- Spreads the clamping force of four screws over the hub of a carbon propeller on a small petrol engine.
- The hub's face is flat and 44 mm across. A 10 mm shaft stands out of its centre.
- The screws are M4 x 30 with 7 mm heads, on a 29 mm circle about the shaft.
- Under the washer they pass through 21.5 mm of hub and plate, then into threads 10 mm deep.
- The engine gives up to 2.6 N m, at up to 7,500 rpm, with strong vibration.
- Oil and exhaust reach it.
- Ten a year, at the price of a simple part.

Four bare screw heads would press on only about 4 × 24 = 96 mm² of carbon. One common disc touches some 1,110 mm², but 2 mm of thickness spreads each head's force only from 7 to about 11 mm across, so some 4 × 80 = 320 mm² carries the load. That is still over three times as much. A fully tightened 8.8 screw pulls with about 4 kN, which makes 4,000 / 80 = 50 MPa, well under the 100 MPa or so that epoxy bears, so the hub isn't crushed and the screws stay tight.

I make it 40 mm across. The heads reach out to 18 mm from the centre, so the disc passes them by 2 mm and still lies within the hub's face.

It is 2 mm thick. The screws then keep 30 - 21.5 - 2 = 6.5 mm in their threads, over one and a half diameters; a thicker disc would eat into that.

The centre hole is 10.4 mm, clear of the shaft, and the four screw holes are 4.3 mm. All of it is one flat outline, so it is laser cut from 6061 sheet, then tumbled. It stays light and doesn't rust.

The part in CadQuery (millimetres):

```python
"""Propeller washer."""

import cadquery as cq

PROP_PCD = 29
PROP_WASHER_D = 40
PROP_WASHER = 2

result = (
    cq.Workplane("XY")
    .circle(PROP_WASHER_D / 2)
    .circle(10.4 / 2)
    .extrude(PROP_WASHER)
    .cut(
        cq.Workplane("XY")
        .polarArray(PROP_PCD / 2, 45, 360, 4)
        .circle(4.3 / 2)
        .extrude(PROP_WASHER)
    )
)
```
